The two jaws of a tree shear must close together. A link on each side ties the first jaw's crank pin to a pin on the second jaw. Coordinates are from the crank pin, x along the line of the pins, y up.

- Crank end: a turned bearing boss with a 62 mm spigot is let in and welded.
- Far end, at x = 384 mm: a pressed-in bush of 55 mm outside diameter and 25 mm length.
- The second jaw's hub, 95 mm in diameter, swings round the far pin at 100 mm. With the jaws wide open its centre is at (330, 84).
- A fixed rib below reaches up to (260, -11) and (285, -14) during the stroke.
- Thickness: 17 mm of room beside the first jaw's tine.
- Pull: 129 kN in a centred cut, 165 kN at worst.
- 300 a year.

A straight bar between the pins would hang down into the rib. The link therefore bows upward, and its lower edge runs 1 mm above the line of the pins at mid-length. The pull then acts beside the steel and bends it, so the middle has to be deep: 76 mm.

The stress peaks nearer the far end, at x = 240 mm, where 66 mm of depth remain. There 165 kN gives 157 MPa of plain tension and, at an offset of 30 mm, about 430 MPa of bending. The sum of about 590 MPa rules out S355. Wear steel of 450 HB, yielding near 1,200 MPa, carries it in 15.9 mm plate, which fits the 17 mm.

Towards the far end the upper edge drops into a waist, because the hub comes over it when the jaws open. The eye there has a radius of 47 mm, 5 mm clear of the hub and still 19 mm of steel round the bush.

The laser cuts the whole contour. The plate is preheated for the boss's weld, and the bush's seat is bored after it.

CAD program (CadQuery, mm):

```python
"""Link."""

from math import cos, hypot, radians, sin
import cadquery as cq


def polar(radius, angle, centre=(0, 0)):
    return (centre[0] + radius * cos(radians(angle)), centre[1] + radius * sin(radians(angle)))


T16 = 15.88
WELD_PLAY = 0.3  # of a tube or bar in a cut hole
PIVOT_X = 208
CRANK_R, CRANK_ANGLE = 95, 83
LINK_R, LINK_ANGLE = 100, 232
BUSH_SEAT = 55
NEAR_PIVOT, FAR_PIVOT = (-PIVOT_X, 0), (PIVOT_X, 0)
CRANK_AT, LINK_PIN_AT = polar(CRANK_R, CRANK_ANGLE, NEAR_PIVOT), polar(LINK_R, LINK_ANGLE, FAR_PIVOT)
LINK_L = hypot(LINK_PIN_AT[0] - CRANK_AT[0], LINK_PIN_AT[1] - CRANK_AT[1])
LINK_END_R, LINK_SPIGOT = 41, 62
LINK_CROWN, LINK_WAIST = (135, 83), (280, 44)
LINK_BELLY, LINK_EYE_R = 1, 47

far = (LINK_L, 0)
link = (
    cq.Workplane("XY")
    .moveTo(*polar(LINK_END_R, 285))
    .threePointArc((-LINK_END_R, 0), polar(LINK_END_R, 120))
    .threePointArc(LINK_CROWN, LINK_WAIST)
    # The waist clears the far jaw's hub
    .tangentArcPoint(polar(LINK_EYE_R, 135, far), relative=False)
    .threePointArc(polar(LINK_EYE_R, 0, far), polar(LINK_EYE_R, 250, far))
    .threePointArc((LINK_L / 2, LINK_BELLY), polar(LINK_END_R, 285))
    .close()
    .extrude(T16)
    .faces(">Z")
    .workplane(origin=(0, 0, T16))
    .hole(LINK_SPIGOT + WELD_PLAY)
    .pushPoints([far])
    .hole(BUSH_SEAT)
)

result = link
```
